Closes the pocket that holds a steel weight in a pool cleaner's handle. Heights count from the pocket's floor, on its axis.

- Pocket: bore 25.2 mm at height 37, 25.4 mm near the mouth, which is at 48.5; outside 30 mm.
- Two opposite windows in its wall, 7 mm wide, from 34.1 to 37.9.
- The weight, 155 g: 24 mm across up to 34, then 18 mm up to 50. It must stay in at any attitude.
- Beside the pocket stands a round ring, 82 mm across, its axis parallel and 55 mm away. From height 52.4 a collar of 83.4 mm turns on that axis and must not be touched.
- Fitted once, by hand, from above.
- Sun and chlorinated water.
- Quantity: 60,000 a year.

It has to snap in, hold 1.5 N and look like part of the handle, so it is an ASA moulding: a head as wide as the pocket, 30 mm, on a skirt that reaches down to height 34.2.

Two barbs, 5 mm wide, catch in the windows. Each stands on a tongue between two slits. The barbs are 26.3 mm across, so each must bend in by about 0.6 mm to pass the bore, at 10.7 mm from the tongue's root. The tongue is arched like the skirt, so at the root the outer face of its 1.9 mm wall lies 1.1 mm from the neutral axis. That is 3 x 1.1 x 0.6 / 10.7², a strain of 1.7%; ASA bears about 1.9% in a single assembly. Barbs 27 mm across would have to bend in by 0.9 mm, at a strain of 2.6%, which is too much. The smaller ones still catch by 0.6 mm. A shorter skirt would not reach the windows. The weight's 18 mm neck leaves the tongues room to move.

The head would overlap the neighbouring ring, so one side is cut to a hollow of 41.9 mm radius about that axis, opening upward to 43 mm at the head's top. With the plug centred, that clears the turning collar by 1.15 mm. It needs that much, because the skirt has 0.3 mm of play in the bore, and the 5 mm barbs let the plug turn about 4° in their 7 mm windows. With a hollow of only 42.1 mm at the top, a corner of the head could reach 0.3 mm into the collar's path. Now the hollow's radius at the collar's lower edge is 42.85 mm. The turn brings the corner up to 0.6 mm nearer and the play 0.3 mm, which leaves 42.85 - 0.6 - 0.3 = 41.95 mm, 0.25 mm clear of the collar's 41.7 mm.

CAD program (OpenSCAD, mm):

```openscad
// Ballast plug, on the pocket's axis. The pocket's floor is at z = 79, and the neighbouring ring's axis at x = -55.

$fn = 96;
eps = 0.01;

DRAFT = 0.75;
POCKET_X = 55;
POCKET_R = 15;
POCKET_BORE = 12.15;
POCKET_S = [76, 127.5];
BALLAST_S = [79, 113, 129];
PLUG_TOP_S = 132;
PLUG_CATCH_S = 116.5;
PLUG_BARB = 0.9;
COLLAR_R = 41.7;

skirt = POCKET_BORE + 0.1;
bottom = BALLAST_S[1] + 0.2;
rim = POCKET_S[1];

head = PLUG_TOP_S - rim;
head_taper = 0.5;
head_fillet = 2;


// A rib along y, thinning from its root to its tip.
module rib(length, thick, root, tip) {
    low = thick / 2 + eps * tan(DRAFT);
    high = thick / 2 - (tip - root) * tan(DRAFT);
    rotate([90, 0, 0])
        linear_extrude(length, center = true)
            polygon([[-low, root - eps], [low, root - eps], [high, tip], [-high, tip]]);
}


module body() {
    lean = atan(head_taper / head);
    fillet_z = PLUG_TOP_S - head_fillet;
    fillet_x = POCKET_R - head_taper * (fillet_z - rim) / head - head_fillet / cos(lean);
    steps = 24;
    rotate_extrude()
        polygon(concat(
            [[0, PLUG_TOP_S - 2.5], [skirt - 1.8, PLUG_TOP_S - 2.5], [skirt - 1.6, bottom],
             [skirt - 0.5, bottom], [skirt, bottom + 1], [skirt + 0.15, rim], [POCKET_R, rim]],
            [for (k = [0 : steps])
                let (a = lean + (90 - lean) * k / steps)
                [fillet_x + head_fillet * cos(a), fillet_z + head_fillet * sin(a)]],
            [[0, PLUG_TOP_S]]
        ));
}


module collar_hollow() {
    flare = eps * 1.1 / head;
    translate([-POCKET_X, 0, rim - eps])
        cylinder(h = head + 2 * eps, r1 = COLLAR_R + 0.2 - flare, r2 = COLLAR_R + 1.3 + flare, $fn = 360);
}


module barbs() {
    intersection() {
        rotate_extrude()
            polygon([[skirt - 1, PLUG_CATCH_S - 3], [skirt - 0.2, PLUG_CATCH_S - 3],
                     [skirt + PLUG_BARB, PLUG_CATCH_S - 0.5], [skirt + PLUG_BARB, PLUG_CATCH_S],
                     [skirt - 1, PLUG_CATCH_S]]);
        cube([5, 2 * POCKET_R, 2 * rim], center = true);
    }
}


difference() {
    union() {
        body();
        barbs();
    }
    // the hollow opens upward, to clear the collar even when the plug sits loose and turned
    collar_hollow();
    // two barbs, each on a tongue between slits
    for (x = [4.2, -4.2])
        translate([x, 0, 0])
            rib(2 * POCKET_R, 2.6, bottom, rim - 0.3);
}
```
